Background: the outer end of an exoskeleton's knee joint carries an optical encoder that must be shielded from knocks, dust and fingers. Datum: knee axle, X toward the thigh, Z outward from the drive's mounting face.

Requirements:
- Stand on a round plate, 116 mm across, face at Z 50, with M3 threads 5 mm deep at (0, ±51.5). Beads on its rim begin at radius 57.5. Two windows go through the plate, from 20 mm either side of the X axis out to radius 48, and a slot 26 mm wide runs from X −24 toward the case. The space behind them is open at the rim, 12 mm high there and at most 11 mm behind the windows.
- Clear the encoder disc, 50.8 mm across at Z 68.5, which turns against the plate.
- Clear the reader: it reaches X 41.5, its screw heads, at X 33, reach Z 78, and its plug reaches X 49 at Z 71.5.
- Meet a case for circuit boards, whose end wall stands at X −36 and which rises to Z 90. The reader's lead crosses into it through an opening in that wall, 72 mm wide and up to Z 76, which also passes the boards' cooling air.
- Stay below the case's height, with no screw heads standing out.
- Come off with a hand tool for service.
- Ten a year.

A round cap follows from the plate. Its radius is 57 mm, 0.5 mm inside the beads. I print it in PA12 with 2 mm walls; ten a year don't pay for a mould.

The roof is at Z 81, so its inside at Z 79 clears the reader's screw heads by at least 1 mm. Toward the thigh it slopes down, since only the lower plug lies there. The upper edge is rounded by 6 mm, so that it slides off what it touches.

Toward the board case the cap is cut off at X −35.6, which leaves a 0.4 mm joint to the case's wall. It needs no wall of its own against fingers there, and the reader's lead passes straight across. Fingers don't reach in through the plate's windows either: the 11 mm behind them is too low for a 12 mm test finger.

The cap alone wouldn't keep dust off the encoder: dust would come in through the plate's windows and slot, and through the open side from the case. So I close them with nylon filter cloth with a 0.05 mm mesh, at most 0.2 mm thick. A round sheet of it, 114 mm across, is glued to the plate before the encoder and the case go on, with close holes for the hub, the reader's posts and the cap's two screws. Windows and slot run on past the cap's open side, and so does the sheet; under the case it has 1 mm of room. The cap's rim and wells stand on the sheet, which lifts the cap by up to 0.2 mm.

Two more pieces of cloth hang across the open side. They are glued 5 mm wide to the inside of walls and roof, which leaves the joint to the case free. At the lead they lap by 10 mm and aren't joined, so that the cap still lifts off. Their lower ends turn inward and lie 10 mm wide on the sheet. Film would shut off the boards' cooling air; with the cloth in place, their temperature is still to be tested. Dust finer than the mesh still gets in, and some may pass the loose laps, so the encoder must also be tested in fine dust.

Two M3 screws stand in wells at (0, ±51.5). Each well has a 6.6 mm bore for head and key and a 3.6 mm floor, so the heads lie deep inside the outline. Through the cloth, an M3 × 8 screw then reaches at least 4.2 mm into the plate.

The model, in build123d:

```python
"""Knee housing. Stands on the round plate, over the optical encoder, and is open toward the board case."""

from build123d import *

OUTER_CHEEK_Z = (45, 50)
FORK_R = 58
COVER_PLAY = 0.4
LUG_T = 3.6
WALL = 2
WELL_D = 10
WELL_BORE = 6.6
KNEE_CAP_R, KNEE_CAP_HOLES, KNEE_CROWN = 57, [(0, -51.5), (0, 51.5)], [(-62, 81), (42, 81), (62, 75)]
CASE_AT = 104
CASE_L = 136
CLEAR = {2.5: 2.9, 3: 3.4, 4: 4.5, 5: 5.5}
CUT, KEEP = Mode.SUBTRACT, Mode.INTERSECT
UP = (Align.CENTER, Align.CENTER, Align.MIN)


def slab(sketch, z0, z1, mode=Mode.ADD, plane=Plane.XY):
    """Extrudes a sketch between two heights over a plane."""
    return extrude(plane.offset(z0) * sketch, amount=z1 - z0, dir=plane.z_dir, mode=mode)


def rounds(diameter, z0, z1, at=((0, 0),), mode=Mode.ADD, plane=Plane.XY):
    """Round bosses, or holes, between two heights over a plane."""
    with Locations(*[plane.location * Pos(x, y, z0) for x, y in at]):
        Cylinder(diameter / 2, z1 - z0, align=UP, mode=mode)


def holes(diameter, z0, z1, at=((0, 0),), plane=Plane.XY):
    rounds(diameter, z0, z1, at, CUT, plane)


def block(x, y, z, mode=Mode.ADD):
    with Locations((sum(x) / 2, sum(y) / 2, sum(z) / 2)):
        Box(abs(x[1] - x[0]), abs(y[1] - y[0]), abs(z[1] - z[0]), mode=mode)


def outline(corners, radius=0):
    """A polygon with rounded corners; a corner's third figure is a radius of its own."""
    if sum(a[0] * b[1] - a[1] * b[0] for a, b in zip(corners, corners[1:] + corners[:1])) < 0:
        corners = corners[::-1]
    with BuildSketch() as sketch:
        Polygon(*[c[:2] for c in corners], align=None)
        for corner in corners:
            if r := corner[2] if len(corner) > 2 else radius:
                fillet(sketch.vertices().sort_by_distance((*corner[:2], 0))[0], r)
    return sketch.sketch


def hood(plan, crown, floor, edge, inset=0):
    """A cover's body: its plan, raised to a flowing crown line, with the edge rounded. With inset, the room inside."""
    side = outline([(crown[0][0] - 10, floor - 30, 0), (crown[-1][0] + 10, floor - 30, 0), (*crown[-1], 0), *crown[-2:0:-1], (*crown[0], 0)], 40)
    side = Face(side.wire().offset_2d(-inset, Kind.INTERSECTION)) if inset else side
    plan = Face(plan.wire().offset_2d(-inset)) if inset else plan
    with BuildPart() as body:
        slab(plan, floor - inset, 120)
        slab(side, -90, 90, KEEP, Plane.XZ)
        fillet([e for e in body.edges() if e.bounding_box().min.Z > floor + 1], edge - inset)
    return body.part


def shell_with_wells(body, room, *screws):
    """A hollow cover that is held by M3 screws at the foot of wells; screws are (places, height of the face that they stand on)."""
    with BuildPart() as hollow:
        add(room)
        for at, floor in screws:
            rounds(WELL_D, floor, 120, at, CUT)
    with BuildPart() as cover:
        add(body)
        add(hollow.part, mode=CUT)
        for at, floor in screws:
            holes(WELL_BORE, floor + LUG_T, 120, at)
            holes(CLEAR[3], floor, floor + LUG_T, at)
    return cover.part


floor = OUTER_CHEEK_Z[1]  # filter cloth, up to 0.2 thick, lies between plate and cap; it isn't drawn
with BuildSketch() as plan:
    Circle(KNEE_CAP_R)
with BuildPart() as housing:
    add(shell_with_wells(*[hood(plan.sketch, KNEE_CROWN, floor, 6, inset) for inset in (0, WALL)], (KNEE_CAP_HOLES, floor)))
    block((-FORK_R, CASE_L / 2 - CASE_AT + COVER_PLAY), (-FORK_R, FORK_R), (floor, 100), CUT)  # filter cloth hangs across this side

result = housing.part
```
